To turn on the spot, an underwater vehicle drives water sideways through this tunnel across its bow; three are needed a year. From the tunnel's axis and the hull's centre plane, a flat bulkhead stands 62 aft, with M6 bolts 90 to each side and 44 above and below; two mouth tubes, 106 inside and 112 outside, are pushed in through the skin after it is on, and their inner ends stop 136 from the centre. A flooded motor with a 40 mm base on three M3 screws, on a 24 circle, rests 54 to starboard, turns a 102 mm propeller and gives about 50 N either way with up to 0.9 N m, and its lead, with a 16 mm plug, leaves downward 48 to starboard through a split grommet for an 18 hole in a 9.5 wall.

The mouths arrive last and from outside, so the tunnel ends in a socket at each side, 12 deep and 112.5 across. That gives each 112 tube 0.25 all round for glue and for small errors of the skin. With its sockets the tunnel is 296 long, and the 106 bore runs on level into the mouths.

Walls are 3 thick. The outside slopes up to each socket over 4 mm, so there is no sharp step.

I sinter it in PA12, since the motor's cup and its three struts then grow with the tube. The struts are 6 thick in the flow and 19 deep; 17 N on each bends them with less than 2 MPa.

Four round pads, 20 across, reach the bulkhead and hold heat-set M6 inserts. A boss as thick as the grommet's wall lets the plug through before the grommet closes the hole.

CAD program (FreeCAD, mm):

```python
"""Lateral liner. Its origin is on the tunnel's axis in the hull's centre plane; z points to port, x down, and y aft to the bulkhead."""

import math

import FreeCAD as App
import Part
from FreeCAD import Vector

LATERAL_STANDOFF = 62
PLATE_T = 9.53
LATERAL_BOLT_Y = 90
LATERAL_BOLT_V = 44
TUNNEL_R = 53
LINER_WALL = 3
STRUT_V = -48
CUP_D = 48
BASE_D = 40
BASE_H = 12
BASE_PCD = 24
LATERAL_HALF, SOCKET_DEPTH = 148, 12
CLEARANCE = {3: 3.4, 4: 4.5, 5: 5.5, 6: 6.6, 8: 9}  # ISO 273 medium
SIDES = (1, -1)  # port, starboard
X, Y, Z = Vector(1, 0, 0), Vector(0, 1, 0), Vector(0, 0, 1)


def sin(degrees):
    return math.sin(math.radians(degrees))


def cos(degrees):
    return math.cos(math.radians(degrees))


def bolt_circle(pcd, count, z, start=45):
    return [Vector(pcd / 2 * cos(a), pcd / 2 * sin(a), z) for a in (start + 360 * k / count for k in range(count))]


def lathe_section(profile, radii=None):
    """Half the section of a round piece, from (diameter, z) corners; radii rounds the corners that it names by index."""
    corners = [Vector(d / 2, 0, z) for d, z in profile]
    joints = [[corner] for corner in corners]
    for index, radius in (radii or {}).items():
        corner = corners[index]
        back = (corners[index - 1] - corner).normalize()
        ahead = (corners[(index + 1) % len(corners)] - corner).normalize()
        half_angle = back.getAngle(ahead) / 2
        reach = radius / math.tan(half_angle)
        middle = (back + ahead).normalize() * (radius / math.sin(half_angle) - radius)
        joints[index] = [corner + back * reach, corner + middle, corner + ahead * reach]
    edges = []
    last = joints[-1][-1]
    for joint in joints:
        edges.append(Part.LineSegment(last, joint[0]).toShape())
        if len(joint) == 3:
            edges.append(Part.Arc(*joint).toShape())
        last = joint[-1]
    return Part.Face(Part.Wire(edges))


def turned(profile, radii=None):
    return lathe_section(profile, radii).revolve(Vector(0, 0, 0), Z, 360)


LEAD_HOLE_D = 18


def strut(r0, r1, at, chord, thickness):
    """A round-ended bar along x, its chord along z."""
    r, flat = thickness / 2, (chord - thickness) / 2
    low, high = at - flat, at + flat
    key = Part.Wire([
        Part.LineSegment(Vector(r0, r, low), Vector(r0, r, high)).toShape(),
        Part.Arc(Vector(r0, r, high), Vector(r0, 0, high + r), Vector(r0, -r, high)).toShape(),
        Part.LineSegment(Vector(r0, -r, high), Vector(r0, -r, low)).toShape(),
        Part.Arc(Vector(r0, -r, low), Vector(r0, 0, low - r), Vector(r0, r, low)).toShape(),
    ])
    return Part.Face(key).extrude(Vector(r1 - r0, 0, 0))


BASE_V, THRUSTER_LEAD_D = STRUT_V - BASE_H / 2, 6
MOTOR_SCREWS = bolt_circle(BASE_PCD, 3, BASE_V - 4, 60)


def motor_mount():
    """The cup for a tunnel motor on three struts; the motor's lead drops into the notch in its rim, along x"""
    cup = turned([(0, BASE_V - 26), (14, BASE_V - 26), (CUP_D, BASE_V - 6), (CUP_D, BASE_V + BASE_H), (0, BASE_V + BASE_H)], {1: 8, 2: 14})
    bar = strut(CUP_D / 2 - 8, TUNNEL_R + 1, STRUT_V - 2, 19, 6)
    mount = cup.multiFuse([bar.rotated(Vector(0, 0, 0), Z, turn) for turn in (60, 180, 300)]).removeSplitter()
    width = THRUSTER_LEAD_D + 3
    mount = mount.cut(Part.makeCylinder(BASE_D / 2 + 0.3, 2 * BASE_H, Vector(0, 0, BASE_V)))
    mount = mount.cut(Part.makeBox(CUP_D, width, 2 * BASE_H, Vector(0, -width / 2, BASE_V)))
    for at in MOTOR_SCREWS:
        mount = mount.cut(Part.makeCylinder(CLEARANCE[3] / 2 + 0.1, 5, at, Z))
        mount = mount.cut(Part.makeCylinder(3.5, 30, at, -Z))
    return mount


LEAD_WAY = Vector(TUNNEL_R + 2, 0, STRUT_V)
INSERT_HOLE = (8, 14)


def lead_boss():
    """On a tunnel's wall, as thick as a bulkhead, for the same split grommet."""
    return Part.makeCylinder(LEAD_HOLE_D / 2 + 4, PLATE_T + 1.5, LEAD_WAY - X * 1.5, X)


def lead_passage():
    """With the grommet out, a motor's moulded plug passes."""
    wide = Part.makeCylinder((LEAD_HOLE_D + 3) / 2, 6, LEAD_WAY - X * 6, X)
    return wide.fuse(Part.makeCylinder(LEAD_HOLE_D / 2, PLATE_T + 1, LEAD_WAY, X))


def lateral_inserts():
    return [Vector(way * LATERAL_BOLT_V, LATERAL_STANDOFF, side * LATERAL_BOLT_Y) for side in SIDES for way in SIDES]


outside, floor = 2 * (TUNNEL_R + LINER_WALL), LATERAL_HALF - SOCKET_DEPTH
socket = outside + 0.5
half = [(outside, floor - 6), (socket + 2 * LINER_WALL, floor - 2), (socket + 2 * LINER_WALL, LATERAL_HALF), (socket, LATERAL_HALF), (socket, floor), (0, floor)]
tunnel = turned([(d, -z) for d, z in half[::-1]] + half)
tunnel = tunnel.multiFuse([Part.makeCylinder(10, LATERAL_STANDOFF / 2 + 8, at, -Y) for at in lateral_inserts()])
tunnel = tunnel.cut(Part.makeCylinder(TUNNEL_R, 2 * LATERAL_HALF, Vector(0, 0, -LATERAL_HALF)))
tunnel = tunnel.multiFuse([motor_mount(), lead_boss()]).removeSplitter()
tunnel = tunnel.cut(lead_passage())
for at in lateral_inserts():
    tunnel = tunnel.cut(Part.makeCylinder(INSERT_HOLE[0] / 2, INSERT_HOLE[1], at, -Y))

result = tunnel.removeSplitter()
Part.show(result)
```
